We need the lower half of a quadcopter's body skin, 200 a year, for dry outdoor use. Datum: rotors' centre in the arm plane; nose −y, z up.

- Upper shell: joint z = 4; M3 at (±60, ±35); its seats are 6.4 mm wide, 1 deep.
- Arm sockets: 22 mm round, aimed at (±159, ±159), 41° from x; lowered in from above.
- Frame plate: underside z = −12.2. Battery box, 86 wide, y −50 to 99, meets you at z = −28. M3 screws at (±38.5, −20 and 44) clamp box, shell and plate.
- Battery: 65 wide, top z = −40; hold it down. Door screw M3 at (0, 99, −34.5).
- Cables: the battery's leads and others rise from the box through your floor around y −42, within x ±31.
- Leg sockets: 20 x 38 at (±54, 2), with 21.5 mm barrels leaning 22°.
- Chin: M2.5 at (±32, −100 and −76), z = −26.8; carries 30 N in a hard landing.
- Gimbal controller, 30 x 26, rises through the floor at (0, −96).
- Nose panel: 104 x 31; screws (±61.5, z −1).
- Tail: 7 mm button at x 0, 12 mm socket at x 17, z −6; two modules at (±13, 115), z 3.7.

The frame carries the flight loads, so this is a cover with many attachments. I print it in PA12: wells, rails and bosses point several ways, and 200 a year won't repay a mould this large. The skin is 1.2 mm.

The box's screws would crush a bare skin, so 8.5 mm posts fill the space from z = −28 to the plate and take the clamping in compression. The arm openings are slots open at the top, 22.6 mm wide, so the frame drops in with its sockets fitted.

Two rails, 1.2 mm thick, end 1 mm above the battery and ramp up toward the door, so the pack finds its way in. The upper shell's screws are 139 mm apart on the diagonal, and two prints shrink differently. The pilots are therefore 5.6 mm in the 6.4 mm seats, with 3.6 mm screw holes. The chin's bosses take melted-in inserts, since that joint is opened for service. Nine slots in the tail let air out.

CAD program (build123d, mm):

```python
"""Lower shell."""

import functools
import math
from build123d import *

MOTOR_XY = 159
ARM_Z = 173
ARM_ANGLE = 41  # from the cross axis
CORNERS = [(-1, -1), (1, -1), (1, 1), (-1, 1)]  # arms 1 to 4
M3_FREE = 3.4
INSERT_D = 4
SMALL_INSERT = (3.5, 5)
WALL, SKIN, SEAM_Z, GAP = 1.6, 1.2, 4, 0.3
HULL = [(-120, 54, -17.5, 17, 4), (-117, 58, -20.5, 19.5, 3.7), (-110, 62.5, -23.5, 23.5, 3.4), (-100, 66.5, -25.5, 27, 3.3),
        (-85, 70, -26.5, 30.5, 3.4), (-60, 72, -27, 32.5, 3.5), (0, 72, -27, 33, 3.6), (60, 72, -27, 33, 3.6),
        (90, 70, -26.5, 32.5, 3.6), (108, 66, -25, 30.5, 3.6), (121, 60, -22, 25, 3.7), (128, 52, -17, 17, 4)]
NOSE_Y, TAIL_Y = HULL[0][0], HULL[-1][0]
PANEL_W, PANEL_H, PANEL_ROW, PANEL_SLOT = 104, 31, 6.7, 2.8
EYES = [(50, 20, -112), (61.5, -1, -114)]  # x, z and front of the nose screws' bosses
EYE_D, EYE_BORE, EYE_SEAT, EAR_Y, EAR_D, EAR_L = 8.4, 6, -109, -104.5, 5, 7
CHIN_SCREWS = [(x, y) for x in (-32, 32) for y in (-100, -76)]
CHIN_JOINT = -26.8
CHIN_BOSS = 7
SHELL_SCREWS = [(sx * 60, sy * 35) for sx, sy in CORNERS]
PILOT_D = 5.6
PILOT_H = 1
M3_COARSE = 3.6
ROOT_BOSS = [(14.5, 122), (12.4, 112)]  # radius and place of the flare round each arm
SWITCH_AT, SWITCH_D, USB_AT, USB_D = (0, TAIL_Y, -6), 7, (17, TAIL_Y, -6), 12  # safety button and payload port
TAIL_VENTS, TAIL_SHELF = (-33, -17, 33), (52, 23)
PLATE_T, PLATE_GAP = 1.2, 22
FLOOR_Z = -PLATE_GAP / 2
SOCKET_S = 153
SOCKET_BLOCK = 20
SOCKET_D = 22
SOCKET_L = 70
GEAR_Y = 2
SKID_X = 114
LEG_LEAN = 22
SKID_CAP_D = 18.8
SKID_Z = SKID_CAP_D / 2
LEG_TOP = 151
LEG_MOUTH = 128
LEG_HEAD = (20, 38, 13)
LEG_HEAD_X = 54
LEG_BARREL = 21.5
BAY_W = 86
BAY_FRONT = -50
BAY_REAR = 99
BAY_TOP = -28
BAY_SCREWS = [(x, y) for x in (-38.5, 38.5) for y in (-20, 44)]
BATTERY, BATTERY_Y, SHELF_Z = (65, 130, 40), -35, -80  # round four pouch cells of 60 x 104 x 8.5
RAIL_T, RAIL_FLARE = 1.2, 30
PLUG_Y = -41.5
DOOR_LUG = 9
LATCH_Z = -34.5
GIMBAL_Y = -96
CUT = Mode.SUBTRACT


def rod(d, start, end, mode=Mode.ADD):
    """A cylinder between two points."""
    way = Vector(end) - Vector(start)
    add(Solid.make_cylinder(d / 2, way.length, Plane(start, z_dir=way)), mode=mode)


def post(d, z0, z1, at=((0, 0),), mode=Mode.ADD):
    """Upright cylinders."""
    add([Solid.make_cylinder(d / 2, z1 - z0, Plane((x, y, z0))) for x, y in at], mode=mode)


def block(xs, ys, zs, mode=Mode.ADD):
    """A box between two values on each axis."""
    add(Solid.make_box(*(abs(b - a) for a, b in (xs, ys, zs)), Plane((min(xs), min(ys), min(zs)))), mode=mode)


def slab(w, l, corner, z0, z1, at=(0, 0), mode=Mode.ADD):
    """An upright prism with round corners."""
    with BuildSketch(Plane.XY.offset(z0)) as outline:
        with Locations(at):
            RectangleRounded(w, l, corner)
    extrude(outline.sketch, z1 - z0, mode=mode)


def across(y):
    """The plane at y, with the piece's x and z as its axes; it faces forward."""
    return Plane.XZ.offset(-y)


def frame_at(origin, z_dir, x_dir=None):
    return Location(Plane(origin, x_dir=x_dir, z_dir=z_dir))


ARMS = [Pos(sx * MOTOR_XY, sy * MOTOR_XY) * Rot(0, 0, math.degrees(math.atan2(sy * math.tan(math.radians(ARM_ANGLE)), sx))) for sx, sy in CORNERS]
SKIDS = [Pos(side * SKID_X, GEAR_Y, SKID_Z - ARM_Z) * Rot(0, 0, 90 - side * 90) for side in (1, -1)]
LEG_HEADS = [Pos(side * LEG_HEAD_X, GEAR_Y, FLOOR_Z - PLATE_T) * Rot(0, 0, 90 - side * 90) for side in (1, -1)]
LEAN = Rot(0, -LEG_LEAN, 0)
LEG_IN_HEAD = LEG_HEADS[0].inverse() * SKIDS[0] * LEAN


def along_arm(s):
    """On an arm, s inward of its motor: z points outward and y up."""
    return frame_at((-s, 0, 0), (1, 0, 0), (0, 1, 0))


def spot(place, x=0, y=0, z=0):
    return tuple((place * Pos(x, y, z)).position)


def hull_section(y, half, low, high, fullness):
    """A superellipse across the body, widest in the plane of the arms."""
    edges = []
    for rise in (high, low):
        rays = [(math.cos(k * math.pi / 16), math.sin(k * math.pi / 16)) for k in range(17)]
        sizes = [(abs(c) ** fullness + abs(s) ** fullness) ** (1 / fullness) for c, s in rays]
        points = [Vector(half * c / q, y, rise * round(s / q, 9)) for (c, s), q in zip(rays, sizes)]
        ways = [Vector(0, 0, way * rise * math.pi / 16) for way in (1, -1)]
        edges.append(Edge.make_spline(points, ways, parameters=list(range(17)), scale=False))
    return Wire(edges)


def even(rows, count=34):
    """Rows at even steps, on curves that pass through the given ones without overshooting."""
    steps = [math.hypot(b[0] - a[0], max(abs(v - u) for u, v in zip(a[1:4], b[1:4]))) for a, b in zip(rows, rows[1:])]
    rates = [[(v - u) / h for u, v in zip(a, b)] for a, b, h in zip(rows, rows[1:], steps)]
    slopes = [rates[0], *([2 * p * q / (p + q) if p * q > 0 else 0 for p, q in zip(a, b)] for a, b in zip(rates, rates[1:])), rates[-1]]
    out = []
    for i in range(count):
        s, k = i * sum(steps) / (count - 1), 0
        while k < len(steps) - 1 and s > steps[k]:
            s, k = s - steps[k], k + 1
        t, h = s / steps[k], steps[k]
        out.append([(1 + 2 * t) * (1 - t) ** 2 * a + t * (1 - t) ** 2 * h * p + t * t * (3 - 2 * t) * b + t * t * (t - 1) * h * q
                    for a, b, p, q in zip(rows[k], rows[k + 1], slopes[k], slopes[k + 1])])
    return out


@functools.cache
def hull(inset=0):
    """The lofted body, or the room that lies inset inside it."""
    rows = []
    for k, (y, *sizes, fullness) in enumerate(HULL):
        a, b = HULL[max(k - 1, 0)], HULL[min(k + 1, len(HULL) - 1)]
        end = (k == 0) - (k == len(HULL) - 1)
        walls = [inset * (0.5 if end else math.hypot(1, (b[i] - a[i]) / (b[0] - a[0]))) for i in (1, 2, 3)]
        rows.append((y + end * inset, *(size - math.copysign(wall, size) for size, wall in zip(sizes, walls)), fullness))
    return Solid.make_loft([hull_section(*row) for row in even(rows)])


def nose_eye(side, x, z, front, reach):
    """A boss for a nose screw, and the pocket behind it that takes the panel's ear; the pocket opens by reach along z."""
    x *= side
    rod(EYE_D, (x, front, z), (x, EAR_Y, z))
    rod(EYE_BORE, (x, front - 4, z), (x, EYE_SEAT, z), CUT)
    rod(2.5, (x, EYE_SEAT, z), (x, EAR_Y, z), CUT)
    with BuildSketch(across(EAR_Y)) as pocket:
        SlotCenterPoint((x, z + reach / 2), (x, z), EAR_D + 2 * GAP)
    extrude(pocket.sketch, -EAR_L - 4, mode=CUT)


def root_bosses():
    (r0, s0), (r1, s1) = ROOT_BOSS
    add([Solid.make_cone(r0, r1, s0 - s1, Plane(arm * along_arm(s0))) for arm in ARMS])


def nose_opening():
    with BuildSketch(across(NOSE_Y - 1)) as opening:
        SlotOverall(PANEL_W + 2 * GAP, PANEL_H + 2 * GAP)
    extrude(opening.sketch, -WALL - 4, mode=CUT)


bay_middle = (0, (BAY_FRONT + BAY_REAR) / 2)
with BuildPart() as part:
    add(hull())
    slab(BAY_W, BAY_REAR - BAY_FRONT, 1, BAY_TOP, BAY_TOP + 8, bay_middle)
    root_bosses()
    add(hull(SKIN), mode=CUT)
    slab(BAY_W - 2 * WALL, BAY_REAR - BAY_FRONT - 2 * WALL, 1, BAY_TOP + WALL, BAY_TOP + 9, bay_middle, CUT)
    split(bisect_by=Plane.XY.offset(SEAM_Z), keep=Keep.BOTTOM)
    nose_opening()
    for side in (-1, 1):
        x, z, front = EYES[1]
        add(Solid.make_cone(EYE_D / 2 - 0.2, 2.5, 20, Plane((side * x, front + 5, z), z_dir=(side * 0.27, 1, 0))).cut(hull(SKIN / 2)))
        nose_eye(side, x, z, front, 10)
    for arm in ARMS:
        with BuildSketch(Plane(arm * along_arm(SOCKET_S - SOCKET_BLOCK))):
            SlotCenterPoint((0, SEAM_Z), (0, 0), SOCKET_D + 2 * GAP)
        extrude(amount=SOCKET_L - SOCKET_BLOCK, mode=CUT)
    # hatch for the gimbal's controller and bosses for the chin
    slab(44, 37, 4, BAY_TOP, BAY_TOP + 9, (0, GIMBAL_Y + 2.5), CUT)
    post(CHIN_BOSS, CHIN_JOINT, CHIN_JOINT + 7, CHIN_SCREWS)
    post(SMALL_INSERT[0], CHIN_JOINT, CHIN_JOINT + 7, CHIN_SCREWS, CUT)
    # posts between the battery box and the lower plate, and the cable window
    post(8.5, BAY_TOP, FLOOR_Z - PLATE_T, BAY_SCREWS)
    post(M3_FREE, BAY_TOP, FLOOR_Z, BAY_SCREWS, CUT)
    slab(66, 13, 3, BAY_TOP, BAY_TOP + WALL, (0, PLUG_Y + 0.5), CUT)
    # rails that hold the pack down, with a ramp at the door, and the lug for the door's screw
    over_pack, mouth = SHELF_Z + BATTERY[2] + 1, BAY_REAR - 3
    for side in (-1, 1):
        with BuildSketch(Plane.YZ.offset(side * 20)):
            Polygon((BATTERY_Y + 6, BAY_TOP), (BATTERY_Y + 6, over_pack), (mouth - RAIL_FLARE, over_pack), (mouth, BAY_TOP - 2), (mouth, BAY_TOP), align=None)
        extrude(amount=RAIL_T / 2, both=True)
    block((-DOOR_LUG / 2, DOOR_LUG / 2), (BAY_REAR - 10, BAY_REAR), (LATCH_Z - DOOR_LUG / 2, BAY_TOP))
    rod(INSERT_D, (0, BAY_REAR - 8, LATCH_Z), (0, BAY_REAR, LATCH_Z), CUT)
    # openings for the leg sockets
    for head in LEG_HEADS:
        slab(LEG_HEAD[0] + 2 * GAP, LEG_HEAD[1] + 2 * GAP, 4, BAY_TOP - 2, FLOOR_Z, spot(head)[:2], CUT)
        rod(LEG_BARREL + 2 * GAP, spot(head * LEG_IN_HEAD, z=LEG_MOUTH), spot(head * LEG_IN_HEAD, z=LEG_TOP + 6), CUT)
    # screw wells with pilots for the upper shell
    with BuildPart(mode=Mode.PRIVATE) as wells:
        post(9.4, BAY_TOP, SEAM_Z, SHELL_SCREWS)
        add(hull(SKIN / 2), mode=Mode.INTERSECT)
    add(wells.part)
    post(PILOT_D, SEAM_Z, SEAM_Z + PILOT_H, SHELL_SCREWS)
    post(6.4, BAY_TOP, SEAM_Z - 3, SHELL_SCREWS, CUT)
    post(M3_COARSE, SEAM_Z - 3, SEAM_Z + PILOT_H, SHELL_SCREWS, CUT)
    # tail vents, holes for the safety button and the payload port, and the shelf of the compass and the receiver
    with BuildSketch(across(TAIL_Y + 1)):
        with Locations(*[(x, SWITCH_AT[2]) for x in TAIL_VENTS]), GridLocations(0, PANEL_ROW - 1, 1, 3):
            SlotOverall(12, PANEL_SLOT)
        for place, d in ((SWITCH_AT, SWITCH_D), (USB_AT, USB_D)):
            with Locations(place[::2]):
                Circle(d / 2 + 0.1)
    extrude(amount=WALL + 2, mode=CUT)
    slab(*TAIL_SHELF, 1, SEAM_Z - WALL, SEAM_Z - GAP, (0, TAIL_Y - (TAIL_SHELF[1] + SKIN) / 2))

result = part.part
```
